- Closes the open tub at the tail of a spraying drone and leaves the battery free to lift out.
- Datum: the tub's rim (z = 0), its rearmost edge (x = 0, forward positive), the middle (y = 0).
- Half outline of the rim: (0, 62), (22, 104), (61, 120), (113, 120), with rounded corners.
- The cover's edge stands 1.4 mm above the rim, with no seal; the tub drains through its floor.
- M3 screws come up from below at (55, ±77) and (19, ±56).
- The pack rises through the cover: 158 mm wide from x = 102 forward, with a nose 61 mm wide back to x = 75. Its top is at z = 57.
- A thumb catch behind the nose, 53 mm wide, reaches z = 56 and swings back to x = 65.
- Sun, rain, crop chemicals, hand knocks. 1,500 a year.

This is a light shell that must shed water and stay out of the battery's way. I mould it in white ASA, which keeps its colour and toughness in the sun, with a wall of 2.2 mm at the edge that thins to 1.8 mm on the flat top.

It domes to 36 mm, so the pack's top and the catch's tip stand about 19 mm clear of it for a gloved hand. The crown's curve is also its draft. From the front a stepped notch is cut: back to x = 60 behind the catch, and to about x = 95 beside the pack. Its walls lean 2 degrees to leave the mould.

Four hollow posts take heat-set M3 inserts from below, so no screw shows or leaks on top. The posts end 1.4 mm below the shell's edge and land on the tub. They set the gap at the rim, however hard the screws are turned.

The model, in CadQuery:

```python
"""Tail cover. x = 0 in the drone's middle, 259 mm ahead of the tub's rearmost edge; z = 0 on the shell's edge, 1.4 mm above the tub's rim."""

import math
import cadquery as cq

DRAFT = 1
INSERT = {3: 6, 4: 8}  # lengths of the heat-set inserts
TAIL = [(-259, 62, 18), (-237, 104, 18), (-198, 120, 30), (-146, 120, 5), (-146, 85, 5), (-160, 85, 2)]
TAIL_SCREWS = [(-204, 77), (-240, 56)]
COVER_WALL = 2.2
SEAL_GAP = 1.4
TAIL_FOOT = [*TAIL[:3], (-130, 120, 5)]
TAIL_TOP = [(-232, 44, 16), (-218, 70, 16), (-194, 80, 26), (-131, 80, 5)]
TAIL_NOTCH = [(-199, 41, 6), (-166, 46, 6), (-163, 95, 4), (-146, 96, 7), (-146, 135, 5), (-110, 135, 5)]
TAIL_H = 36
CROWN = [(0, 0), (0.012, 0.17), (0.045, 0.34), (0.13, 0.52), (0.3, 0.69), (0.6, 0.86), (1, 1)]  # share of the way in, and of the height
COVER_BOSS_D, COVER_GATE = 7.6, (170, 24, 1.2)  # the gate's distance behind the drone's middle (x = 0), its width and its depth


def both(half):
    """The whole outline, from its left half."""
    return [(x, -y, r) for x, y, r in half] + half[::-1]


def sides(points):
    """The points, each with its mirror image on the right side."""
    return [(x, s * y) for x, y in points for s in (1, -1)]


def turns(corners):
    """Each corner, anticlockwise, with the directions in which the outline comes and goes."""
    at = [cq.Vector(x, y) for x, y, _ in corners]
    return [(p, (p - at[k - 1]).normalized(), (at[(k + 1) % len(at)] - p).normalized(), corners[k][2]) for k, p in enumerate(at)]


def inset(corners, by):
    """The outline moved inward, or outward if by is negative."""
    moved = []
    for p, come, go, r in turns(corners):
        q = p + cq.Vector(-come.y - go.y, come.x + go.x) * (by / (1 + come.dot(go)))
        moved.append((q.x, q.y, max(r - math.copysign(1, come.cross(go).z) * by, 1.5)))
    return moved


def outline(corners, z):
    """The closed outline with its rounded corners, at height z."""
    arcs = []
    for p, come, go, r in turns(corners):
        run = r * math.tan(come.getAngle(go) / 2)
        arcs.append((p - come * run, p + (go - come).normalized() * (math.hypot(r, run) - r), p + go * run))
    path = cq.Workplane("XY", origin=(0, 0, z)).moveTo(arcs[0][0].x, arcs[0][0].y)
    for (_, mid, b), following in zip(arcs, arcs[1:] + arcs[:1]):
        path = path.threePointArc((mid.x, mid.y), (b.x, b.y)).lineTo(following[0].x, following[0].y)
    return path.close()


def discs(points, d, z):
    return cq.Workplane("XY", origin=(0, 0, z)).pushPoints(points).circle(d / 2)


def crown(foot, top, height, wall=0):
    """A dome on the outline foot that rises to the flat top; with a wall, the room under it."""
    run, sections = foot[0][1] - top[0][1], []
    for k, (way, rise) in enumerate(CROWN):
        a, b = CROWN[max(k - 1, 0)], CROWN[min(k + 1, len(CROWN) - 1)]
        slope = math.atan2((b[0] - a[0]) * run, (b[1] - a[1]) * height) * (k > 0)
        half = [tuple(u + (v - u) * way for u, v in zip(p, q)) for p, q in zip(foot, top)]
        sections.append(outline(inset(both(half), wall * math.cos(slope)), rise * height - wall * math.sin(slope)).val())
    return cq.Workplane(obj=cq.Solid.makeLoft(sections))


screws = sides(TAIL_SCREWS)
above = TAIL_H + 5
notch = inset(both(TAIL_NOTCH), -above * math.tan(math.radians(2 * DRAFT)))

# hollow posts
posts = discs(screws, COVER_BOSS_D + 1, TAIL_H).extrude(-(TAIL_H + 1), taper=0.6)
posts = posts.cut(discs(screws, 3.95, -1).extrude(TAIL_H + 1, taper=0.6))

room = (
    crown(TAIL_FOOT, TAIL_TOP, TAIL_H, COVER_WALL)
    .cut(outline(inset(notch, -COVER_WALL), above).extrude(-(above + 1), taper=2 * DRAFT))
    .cut(posts)
)

cover = (
    crown(TAIL_FOOT, TAIL_TOP, TAIL_H)
    .cut(outline(notch, above).extrude(-(above + 1), taper=2 * DRAFT))
    .cut(room)
)

# the gate's land
behind, wide, deep = COVER_GATE
rim = max(y for _, y, _ in TAIL_FOOT)
land = (
    cq.Workplane("XY")
    .center(-behind, rim - 0.65)
    .rect(wide + 2, 1.7)
    .extrude(deep + 0.4, taper=0.6)
)
cover = cover.union(land)

cover = cover.union(discs(screws, COVER_BOSS_D, -SEAL_GAP).extrude(SEAL_GAP))

# blind seats for the heat-set inserts
cover = cover.cut(discs(screws, 3 + 1, -SEAL_GAP).extrude(INSERT[3] + 1))

result = cover
```
